When a plate handler is switched on, its controller must know which way to turn the column to find home. A fixed inductive sensor looks up at a target that turns with the column; design the target.
- Datum: the column's axis and the top face of its belt pulley. Angles run clockwise from above, from the sensor's place with the column at mid-travel, which is home.
- The column turns 172.5° either way.
- Sensor: 5 mm across, at radius 54 mm, its face 0.5 mm below the datum face. It detects any metal up to 1 mm away.
- Pulley: 94.7 mm across, with M3 threads at radius 42 mm, at 30° and 150°.
- A 74 mm flange rises from the pulley's middle. An 8 mm pin points outward from it at 220°, its underside 1.5 mm up.
- A fixed stop begins at radius 70.6 mm.
- There is no load beyond its own weight. Yearly need: 150.

Half a ring answers the question at once: covered means one side of home, uncovered the other. Its edge is the home mark. The opposite edge lies 180° away, and the column stops at 172.5°, so that edge never reaches the sensor and cannot be taken for home.

The outside is 116 mm across. That covers the whole sensor, which ends at radius 56.5 mm, with 1.5 mm to spare, and stays 12.6 mm inside the fixed stop. The inner edge is 75 mm across, 0.5 mm clear of the flange. The half without metal is where the pin stands.

The sensor reads any metal, so plain 1.52 mm 5052 aluminium sheet will do, laser-cut and tumbled. It lies flat on the pulley's face, which sets the 0.5 mm gap without a bend or a shim. Only its outer 10.6 mm overhangs the pulley. Two 3.4 mm holes take the M3 screws.

CAD program (CadQuery, mm):

```python
"""Home vane. The pulley's top face lies at z = 158. Seen from above, angles run anticlockwise from the pin, which points along x."""

from math import cos, radians, sin
import cadquery as cq


def polar(r, angle):
    return r * cos(radians(angle)), r * sin(radians(angle))


SHEET = 1.52
CLEAR = {2: 2.4, 2.5: 2.9, 3: 3.4, 4: 4.5, 5: 5.5, 6: 6.6, 8: 9}
FLANGE_Z = 158
FLANGE_D = 74
HOME_ANGLE, HOME_R = 40, 54  # the vane runs from this angle to the home edge, 180 degrees on; the radius is the sensor's
VANE_SCREWS = [polar(42, HOME_ANGLE + a) for a in (30, 150)]

outer_r = HOME_R + 4
inner_r = (FLANGE_D + 1) / 2

vane = (
    cq.Workplane("XY", origin=(0, 0, FLANGE_Z))
    .moveTo(*polar(inner_r, HOME_ANGLE))
    .lineTo(*polar(outer_r, HOME_ANGLE))
    .threePointArc(polar(outer_r, HOME_ANGLE + 90), polar(outer_r, HOME_ANGLE + 180))
    .lineTo(*polar(inner_r, HOME_ANGLE + 180))
    .threePointArc(polar(inner_r, HOME_ANGLE + 90), polar(inner_r, HOME_ANGLE))
    .close()
    .pushPoints(VANE_SCREWS)
    .circle(CLEAR[3] / 2)
    .extrude(SHEET)
)

result = vane
```
